Wafers of 150 and 200 mm are ground on the same vacuum chuck. This part is its top: it holds the porous alumina plates that carry the wafer, and keeps two suction zones apart. Each machine has three, so 180 a year.

Datum: the chuck's axis, z 0 on the lapped base below, which is 246 mm across. The wafer lies at z 22. The plates, 8 mm thick, are cemented in flush with that face: a disc of 133.9 mm and a ring of 195.9 outside, 152.1 inside.

The base gives vacuum for the disc at its centre. For the ring it has an open slot, 7 mm wide, from radius 7 to 91, which this part must shut. Its four M6 threads for this part lie evenly on a circle of 226 mm, the first at 45 degrees from the slot.

A gauge touches the part at radius 102.5 as the height reference. The grinding wheel sweeps over everything at z 22, pressing with 300 N; truing may take 1 mm off. Silicon slurry and deionised water wet it.

Wheel, gauge and slurry all work on this face, so it has to be hard, stable and proof against water. I make it of dense alumina, fired, then ground and lapped. It also trues evenly with the porous alumina plates.

The top is 210 mm across. That leaves a solid rim 5 mm wide outside a 200 mm wafer, where the gauge can touch. A 9 mm wall parts the two seats; the edge of a 150 mm wafer lies on it and seals the inner zone.

Under the plates run grooves 2 mm deep: two rings joined by a cross channel for the disc, one ring for the outer zone. A 5 mm hole feeds each zone, at the centre and at radius 87. The flat, lapped underside shuts the base's slot.

Four M6 screws hold a 10 mm flange of 246 mm. It lies 12 mm below the face, so their 6 mm heads stay at least 5 mm under the wheel. Their holes are diamond-drilled after firing, which keeps shrinkage out of their pitch.

The model, in FreeCAD:

```python
"""Chuck frame. The base's lapped face is at z 33 here, so the wafer lies at z 55; the base's slot runs along +x."""

import math
import FreeCAD as App
import Part
from FreeCAD import Vector


def circle(diameter, count, z, start=0):
    """Points on a bolt circle."""
    angles = [math.radians(start + 360 * k / count) for k in range(count)]
    return [Vector(diameter / 2 * math.cos(a), diameter / 2 * math.sin(a), z) for a in angles]


CLEAR = {6: 6.6}
WORK_Z = 885  # face of the chucks, the centring pad and the spinner
TABLE_Z = (775, 830)
CHUCK_TOP = WORK_Z - TABLE_Z[1]
CHUCK_D = 210
CHUCK_FLANGE_D = 246
CHUCK_FRAME_Z = (33, 43)
POROUS_D, POROUS_RING, POROUS_T = 134, (196, 152), 8  # the disc ends 2 inside the flat of a 150 wafer; smaller wafers take frames and pads of their own
OUTER_ZONE_R = 87
CHUCK_BOLTS = circle(226, 4, CHUCK_FRAME_Z[0], 45)


def disc(d, ends, at=(0, 0), bore=0):
    """Round bosses, rings or holes along z."""
    base, height = Vector(at[0], at[1], ends[0]), ends[1] - ends[0]
    shape = Part.makeCylinder(d / 2, height, base)
    if bore:
        shape = shape.cut(Part.makeCylinder(bore / 2, height, base))
    return shape


floor = CHUCK_TOP - POROUS_T
lead = 0.5

# wafer chuck 200
frame = disc(CHUCK_FLANGE_D, CHUCK_FRAME_Z).fuse(disc(CHUCK_D, (CHUCK_FRAME_Z[0], CHUCK_TOP))).removeSplitter()
rims = [
    e for e in frame.Edges
    if isinstance(e.Curve, Part.Circle)
    and (e.Curve.Radius > CHUCK_D / 2 + 1 or e.CenterOfMass.z > CHUCK_FRAME_Z[1] + 1)
]
frame = frame.makeChamfer(lead, rims)

cuts = [
    disc(POROUS_D, (floor, CHUCK_TOP)),
    disc(POROUS_RING[0], (floor, CHUCK_TOP), bore=POROUS_RING[1]),
]
for d in (50, 110, 2 * OUTER_ZONE_R):  # suction grooves
    cuts.append(disc(d + 6, (floor - 2, floor), bore=d - 6))
cuts.append(Part.makeBox(110, 4, 2, Vector(-55, -2, floor - 2)))
for at in ((0, 0), (OUTER_ZONE_R, 0)):
    cuts.append(disc(5, (CHUCK_FRAME_Z[0], floor), at))
for p in CHUCK_BOLTS:
    cuts.append(disc(CLEAR[6], CHUCK_FRAME_Z, (p.x, p.y)))

for tool in cuts:
    frame = frame.cut(tool)

result = frame.removeSplitter()
Part.show(result)
```
